Body of a robot joint, 150 N m peak; 3,000 a year. The joint axis is z, the side branch x; both start where they cross.

- Gear: Ø110, seated at z = -23, twelve M4 on Ø102 from 15°.
- Turning flange: its back is at z = -65. A spanner needs 4.5 mm beside it. A rubber ring covers that gap and grips a Ø114 ledge, 1.5 mm long.
- Shaft: seal Ø32 × 4 from z = -30.8, bearing Ø37 × 7 from -26.5.
- Stator: Ø70 × 20 from z = -13.5; windings Ø66 stand out 5 mm. Three Ø1.8 leads run out toward the branch at z = 9, y = 5.5, 8.5 and 11.5.
- Bearing carrier: on z = 14, M3 on Ø81 at 60°, 120°, 240°, 300°.
- Cap: Ø116 rim through z = 36.5, rising 21° toward the branch.
- Next link: face x = 68, spigot Ø91.9 × 2, M4 on Ø102 every 30°, except a grease port capward and a 3 mm pin opposite.

Wires enter by the branch and rise at x = 50. Splashing coolant.

At 3,000 a year, a thin hollow T with this many bosses pays for a die. I cast it in A380 with three slides, one for each opening, then mill the seats and paint the outside.

The barrel is Ø116. Its wall grows with the draft from about 2 mm at the top of the rim to 3.8 mm at the inner floor, and 3 mm remains round the gear, or 2 mm at the ledge. Ribs 1.6 mm thick at the top, and with their draft up to 4.6 mm at the floor, stiffen the flanks, and a 10 mm blend joins barrel and branch.

The stator stands in an inner sleeve on a narrow shoulder. Below that the bore is opened to Ø68.8, which clears the Ø66 windings. The barrel ends at z = -60 and so leaves 5 mm for the spanner.

Gear and bearing seats are cut from opposite ends. A Ø27.8 bore, machined together with the gear seat, carries that axis over to the second set-up. The main faces to be milled have 0.6 mm of stock.

CAD program (build123d, mm):

```python
"""Large housing."""

import math
from functools import cache
from build123d import *

LEAD_IN = 0.4
BOND_PLAY = 0.06
BEARING_BOND = 0.025
PIN_GRIP = 0.02
RUNNING_PLAY = 0.05
PITCH = {2: 0.4, 3: 0.5, 4: 0.7, 5: 0.8, 6: 1, 8: 1, 12: 1}  # M8 and M12 are the connectors' fine threads
CAST_STOCK, CORE_DRAFT, RIB_DRAFT = 0.6, 1.3, 2
RIM_SLANT = 21
PILOT_HIGH, TUBE_BOSS_HIGH = 2, 3
PORT_BACK, PORT_SPOT_D, PORT_SUNK, PORT_TAP = 4, 6, 1, 5  # grease port behind a coupling face
GUIDE_PIN_D = 3
GUIDE_PIN_DEEP = 6
RING_LEDGE = 1.5
RING_THICK = 1
CARRIER_THICK = 6
CARRIER_LAND = 4.5
CARRIER_TAP = 7
PRELOAD_HIGH = 1.5
STATOR_LEDGE = 0.6  # the shoulder under the stator stands clear of the end windings
SHAFT_FLAT = 0.7  # depth of the flats that drive the cam and the clutch plates
STAR_THICK = 2
STAR_GAP = 0.5
FRICTION_THICK = 0.5
SLEEVE_OVER = 1.5
CLUTCH_SHIM = 0.5
CLUTCH_PLATE = 1
CLUTCH_FITTED = 2.5
STAR_OVER = SLEEVE_OVER + CLUTCH_SHIM + CLUTCH_FITTED + CLUTCH_PLATE + FRICTION_THICK  # above the carrier
PIN_STEM_D = 3
POST_HIGH = 12
SHORT_POST = 5
BOARD_THICK, PLATE_THICK = 1.6, 1.5
HEAD_SIZE = (11, 20, 9.5)
HEAD_OVERLAP = 3.5
READER_SIZE = (5, 14, 4.5)


class Module:
    """The sizes of one joint module, and the levels along its axis that follow from them."""

    def __init__(self, **sizes):
        self.__dict__.update(sizes)
        self.branch_r = self.r - 0.5
        self.flange_back = self.flange_rim - self.out
        self.gear_face = self.seat - self.gear_long
        self.race_face = self.gear_face + self.ring_wide + 0.5
        self.floor = self.seat + 3.5
        self.cam_low = self.gear_face + 1.5
        self.cam_top = self.cam_low + self.ring_wide + 1
        self.nose_seal_z = self.gear_face + 1 - self.nose_seal[2]
        self.seal_z = self.hub_low + 1.2
        self.datum_r = self.seal[0] / 2 + 1.4
        self.front_z = self.seal_z + self.seal[2] + 0.3
        self.hub_top = self.front_z + self.front[2]
        self.rotor_z = self.stack_z - 2
        self.deck = self.sleeve_top + CARRIER_THICK
        self.rear_top = self.deck - 1.5 - PRELOAD_HIGH
        self.star_z = self.deck + STAR_OVER
        self.star_r, self.star_bore = self.pin_r - PIN_STEM_D / 2 - STAR_GAP, self.rear[0] + 0.2
        self.clip_z = self.star_z + STAR_THICK + FRICTION_THICK + CLUTCH_PLATE
        self.shim_z = self.deck + SLEEVE_OVER
        self.flat_z = self.shim_z + CLUTCH_FITTED - CLUTCH_SHIM
        self.end_d = self.rear[0] - RUNNING_PLAY  # bearing and brake sleeve slide over the shaft's end to their seat
        self.end_flat = self.rear[0] / 2 - SHAFT_FLAT
        self.disc_bore = self.rear[0] + 3
        self.journal = self.tube[0] - 0.5  # both ends of the wire tube
        self.plate_bore = self.tube[0] + 3
        self.boss_r = self.tube[0] / 2 + 2.5
        self.bush_bore, self.bush_seat = self.tube[1] - 0.5, self.tube[1] + 1
        self.board_z = self.deck + POST_HIGH
        self.board_top = self.board_z + BOARD_THICK
        self.plate_z = self.board_top + POST_HIGH
        self.plate_top = self.plate_z + PLATE_THICK
        self.boss_end = -self.out - PILOT_HIGH - TUBE_BOSS_HIGH
        self.head_r = self.disc_r - HEAD_OVERLAP + HEAD_SIZE[0] / 2
        self.reader_x = self.magnet_r + 0.5 + READER_SIZE[0] / 2
        self.bolt_tap = self.bolt_long - self.flange_rim + 1
        self.front_seat = self.front[1] + BEARING_BOND  # bonded, since the cam thrusts either way
        self.ring_hole = self.bolt + 0.4
        self.gear_tap = self.race_face + self.gear_screw_long - self.seat + 1.1
        # Of the places round a coupling, the grease port takes the first and the guide pin the one opposite.
        self.bolt_angles = [a for a in spaced(self.bolts + 2) if a % 180]


def spaced(count, start=0):
    return [start + k * 360 / count for k in range(count)]


LARGE = Module(
    name="Large", rated=108, peak=150,
    r=58, out=68, branch=68, end=-60, rim=36.5, blend=10,
    cap_top=63.5, cap_slant=6, cap_taper=2, cap_round=4, cap_bevel=12,
    bolt=4, bolts=10, bolt_r=51, bolt_long=12, washer=(9, 0.8), pilot_r=46, flange_rim=3, twist=12,
    grease_r=29, grease_d=2, grease_wide=3, relief_r=27, lines=1000,
    gear_r=55, gear_long=36, seat=-23, pitch_r=31.75, ring_r=42.5, ring_wide=10, brim=3, short_ring=False,
    gear_screw_r=51, gear_screw_long=35, gear_screws=spaced(12, 15),
    ring_screw_r=38.5, ring_screw_long=16, ring_screws=spaced(12, 15),
    hub_r=22, hub_low=-32, seal=(25, 32, 4), nose_seal=(20, 26, 4), front=(25, 37, 7), rear=(20, 32, 7),
    cam_d=23, tube=(14, 11), clip=(19, 1.2), clutch_d=36, clutch_newtons=315, magnet_r=10,
    stator_r=35, gap_r=25.5, stack=20, stack_z=-13.5, coil=5, rotor_d=40, sleeve_wall=3, sleeve_top=14, coil_groove=None,
    window=(56, 42, -6), carrier_screw_r=40.5, carrier_screws=[60, 120, 240, 300],
    ribs=[60, 90, 120, 240, 270, 300], wall_ribs=[*range(60, 121, 15), *range(240, 301, 15)], boss_draft=0.8,
    board_r=53.5, board_flat=41, notch=(45, -6, 15), lane_x=50,
    bay=(30, 58, 8), reader_bay=(3, 23, 30),  # in the cover plate: x, width, corner; x from, x to, y
    eye=(17.5, 180, 12),  # radius, angle, diameter; set out from the middle to leave the tube bearing's seat whole
    post_r=49.5, posts={45: POST_HIGH, 135: SHORT_POST, 225: SHORT_POST, 315: POST_HIGH},
    star_steel="alloy steel 42CrMo4", pin_r=44, pin_angle=208, disc_r=30, head_angle=180, hub_screw_angle=128,
    wire=2.2, phase_wire=1.8, phase_y=[5.5, 8.5, 11.5], power_pitch=5, motor_pitch=4, power_plug=(10, 7.5, 10), motor_plug=(13, 6, 10),
    plugs={"motor": (39, 21, 0), "branch power": (43, -16, 0), "branch bus": (38, -24, 0), "centre power": (38, 4, 90),
           "centre bus": (38, -6, 90), "wrist feed": (33.5, -14, 90), "reader": (13, 36, 0), "head": (-44, 0, 90)},
)
DOWN = (Align.CENTER, Align.CENTER, Align.MAX)


def tan(angle):
    return math.tan(math.radians(angle))


def around(r, angles, z=0):
    """Places on a circle about z, each with its x pointing outward."""
    return [Rot(0, 0, a) * Pos(r, 0, z) for a in angles]


def slanted(z, angle):
    """The plane through z on the axis that rises toward the branch."""
    return Plane(Location((0, 0, z), (0, -angle, 0)))


def chamfered(points):
    """A run of (r, z) points; a third number is the chamfer of that corner."""
    run = []
    for k, (r, z, *size) in enumerate(points):
        for other in (points[k - 1], points[(k + 1) % len(points)]) if size else ():
            share = size[0] / math.dist((r, z), other[:2])
            run.append((r + (other[0] - r) * share, z + (other[1] - z) * share))
        if not size:
            run.append((r, z))
    return run


def section(points):
    """The half section of a round piece, for revolving about z."""
    with BuildSketch(Plane.XZ) as sketch:
        with BuildLine():
            Polyline(*chamfered(points), close=True)
        make_face()
    return sketch.sketch


def drill(places, d, deep):
    """Holes that run from each place down its z."""
    with Locations(*places):
        Cylinder(d / 2, deep, align=DOWN, mode=Mode.SUBTRACT)


def tap(places, d, deep):
    """Blind threads, with the core hole two pitches deeper."""
    drill(places, d - PITCH[d], deep + 2 * PITCH[d])
    drill(places, d, deep)


def ream(places, d, deep):
    drill(places, round(d - 0.2, 1), deep + 1)
    drill(places, d, deep)


FLIP = Rot(180, 0, 0)
OUTWARD = Rot(0, 90, 0)


def port(m, sunk=PORT_SUNK):
    """The seat of the grease screw, behind a coupling face whose z points out of the piece."""
    return Pos(m.r - sunk, 0, -PORT_BACK) * OUTWARD


def coupling_holes(m, face, sunk=PORT_SUNK):
    """Threads of the coupling bolts, the guide pin's hole, and the grease port with its passage to the face.

    Where the next link is an arm tube, the port meets no gear; it ends blind and takes no grease.
    """
    tap([face * p for p in around(m.bolt_r, m.bolt_angles)], m.bolt, m.bolt_tap)
    ream([face * Pos(-m.bolt_r, 0, 0)], GUIDE_PIN_D - PIN_GRIP, GUIDE_PIN_DEEP)
    drill([face * port(m, sunk) * Pos(0, 0, 6)], PORT_SPOT_D, 6)
    tap([face * port(m, sunk)], 3, PORT_TAP)
    drill([face * Pos(m.bolt_r, 0, 0)], 2, PORT_BACK)


def rib(r0, r1, wide, top, deep, draft=RIB_DRAFT):
    """A radial bar with round ends and draft, hanging from its top face."""
    with BuildPart() as bar:
        with BuildSketch(Plane.XY.offset(top)):
            with Locations(((r0 + r1) / 2, 0)):
                SlotCenterToCenter(r1 - r0, wide)
        extrude(amount=-deep, taper=-draft)
    return bar.part


@cache
def housing_skin(m):
    """Barrel and branch with the blend between them, both longer than the housing."""
    with BuildPart() as skin:
        Cylinder(m.r, 2 * m.r + 30, rotation=(0, 0, 180))
        with BuildSketch(Plane.YZ):
            Circle(m.branch_r)
        extrude(amount=m.r + 15)
        fillet([e for e in skin.edges() if e.geom_type == GeomType.BSPLINE], m.blend)
    return skin.part


@cache
def cap_end_core(m):
    """The room under the cap: stator sleeve, bearing hub, and the ribbed gap between sleeve and barrel."""
    top, far = m.sleeve_top + CAST_STOCK, m.r + 30
    sleeve, wall = m.stator_r + m.sleeve_wall, m.r - 2 - (m.r - m.floor) * tan(CORE_DRAFT)
    bore, seat, lip = m.stator_r - 0.5, m.front[1] / 2 - 0.4, m.seal[1] / 2 - 0.4
    with BuildPart() as core:
        revolve(section([(0, top), (sleeve, top), (sleeve + (top - m.floor) * tan(CORE_DRAFT), m.floor, 1), (wall, m.floor, 1),
                         (wall + (far - m.floor) * tan(CORE_DRAFT), far), (0, far)]), Axis.Z)
        bars = [(m.gear_screws, rib(m.gear_screw_r - 0.5 if m.ribs else m.stator_r, m.r, 2 * m.bolt + 0.5, m.seat + m.gear_tap + 3.6, 16)),
                (m.carrier_screws, rib(m.stator_r, m.carrier_screw_r if m.ribs else m.r, 6.5, top, 40)),
                (m.ribs, rib(m.stator_r, m.r, 1.6, m.floor + 18, 20)),
                (m.wall_ribs, rib(m.r - 6, m.r, 1.6, m.rim - 13, 45))]
        for angles, bar in bars:
            for angle in angles:
                add(Rot(0, 0, angle) * bar, mode=Mode.SUBTRACT)
        revolve(section([(0, m.hub_low), (m.seal[0] / 2 + 0.8, m.hub_low), (m.seal[0] / 2 + 1, m.seal_z + 0.4), (lip - 0.3, m.seal_z + 0.4),
                         (lip, m.front_z + 0.4), (seat - 0.4, m.front_z + 0.4), (seat, m.hub_top), (m.hub_r, m.hub_top), (m.hub_r + 1, m.floor, 0.8),
                         (bore - 0.8, m.floor, 0.8), (bore, top), (0, top)]), Axis.Z)
        with BuildSketch(Plane.XY.offset(top)):  # way out for the motor leads
            with Locations((m.stator_r + 0.5, m.phase_y[1])):
                Rectangle(9, m.phase_y[2] - m.phase_y[0] + 4)
        extrude(amount=m.stack_z + m.stack + 0.5 - top, taper=4)
        with BuildSketch(slanted(m.rim, RIM_SLANT)):
            Rectangle(2 * far, 2 * far)
        extrude(amount=far, dir=(0, 0, 1))
        chamfer([e for e in core.edges().filter_by(GeomType.ELLIPSE) if e.length > m.r], LEAD_IN)  # inner edge of the rim
    return core.part


@cache
def output_end_core(m):
    """The gear's pocket, with a raised land for the flexspline's brim."""
    end, land, far = m.end - CAST_STOCK, m.seat - CAST_STOCK, m.r + 30
    with BuildPart() as core:
        revolve(section([(0, m.hub_low), (m.hub_r - 0.3, m.hub_low), (m.hub_r + 0.2, m.seat + 0.4, 0.8), (m.ring_r, m.seat + 0.4), (m.ring_r + 1, land),
                         (m.gear_r - 1.2, land), (m.gear_r - 0.3, end), (far, end), (far, -far), (0, -far)]), Axis.Z)
    return core.part


def branch_face(m):
    """The branch's coupling face: z out of the housing, x toward the cap and the grease port."""
    return Plane((m.branch, 0, 0), (0, 0, 1), (1, 0, 0)).location


@cache
def branch_core(m):
    """The room in the branch, between the bolt bosses, and the wire window through the barrel."""
    face, deep, (wide, high, low) = branch_face(m), m.branch - 0.46 * m.r, m.window
    mouth = Plane(face).offset(CAST_STOCK)
    boss = rib(m.pilot_r + m.bolt - 0.6, m.r, 2 * m.bolt, CAST_STOCK, deep + 2, m.boss_draft)
    with BuildPart() as core:
        with BuildSketch(mouth):
            Circle(m.branch_r - 2.3)
        extrude(amount=-deep, taper=CORE_DRAFT)
        for angle in spaced(m.bolts + 2):
            add(face * Rot(0, 0, angle) * boss, mode=Mode.SUBTRACT)
        Cylinder(m.r, 3 * m.r, rotation=(0, 0, 180), mode=Mode.SUBTRACT)
        with BuildSketch(mouth):
            with Locations((low + high / 2, 0)):
                RectangleRounded(high, wide, high / 3)
        extrude(amount=m.notch[0] + 1.5 - m.branch - CAST_STOCK, taper=RIB_DRAFT)
        with BuildSketch(mouth):
            Rectangle(2 * m.r + 2, 2 * m.r + 2)
        extrude(amount=30)
    return core.part


@cache
def housing_casting(m):
    skin, cores = housing_skin(m), (cap_end_core(m), output_end_core(m), branch_core(m))
    with BuildPart() as casting:
        add(skin)
        for core in cores:
            add(core, mode=Mode.SUBTRACT)
    return casting.part


m = LARGE

casting, face, ledge = housing_casting(m), branch_face(m), m.end + RING_LEDGE
with BuildPart() as piece:
    add(casting)
    # Gear bore and seat, end face, and the ledge of the flat ring
    revolve(section([(m.ring_r, m.seat), (m.gear_r, m.seat), (m.gear_r, m.end, LEAD_IN), (m.r - RING_THICK, m.end), (m.r - RING_THICK, ledge),
                     (m.r + 12, ledge), (m.r + 12, m.end - 2), (m.ring_r, m.end - 2)]), Axis.Z, mode=Mode.SUBTRACT)
    # Seats of seal, front bearing and stator, and the carrier's face
    revolve(section([(0, m.seal_z), (m.seal[1] / 2, m.seal_z), (m.seal[1] / 2, m.front_z, 0.3), (m.front_seat / 2, m.front_z),
                     (m.front_seat / 2, m.hub_top, LEAD_IN), (m.hub_r, m.hub_top), (m.hub_r, m.stack_z), (m.stator_r + BOND_PLAY / 2, m.stack_z),
                     (m.stator_r + BOND_PLAY / 2, m.sleeve_top, LEAD_IN), (m.carrier_screw_r + CARRIER_LAND, m.sleeve_top),
                     (m.carrier_screw_r + CARRIER_LAND, m.sleeve_top + 2), (0, m.sleeve_top + 2)]), Axis.Z, mode=Mode.SUBTRACT)
    drill([Pos(0, 0, m.stack_z)], 2 * (m.stator_r - STATOR_LEDGE), m.coil)  # room round the lower end winding
    drill([Pos(0, 0, m.seal_z)], 2 * m.datum_r, m.seal_z - m.hub_low)  # cut with the gear bore, to carry its axis to the other end
    # Branch face, and the pilot bore across its bosses
    drill([face * Pos(0, 0, 2)], 3 * m.r, 2)
    drill([face], 2 * m.pilot_r, PILOT_HIGH + 0.5)
    coupling_holes(m, face)
    tap([p * FLIP for p in around(m.gear_screw_r, m.gear_screws, m.seat)], m.bolt, m.gear_tap)
    tap(around(m.carrier_screw_r, m.carrier_screws, m.sleeve_top), 3, CARRIER_TAP)

result = piece.part
```
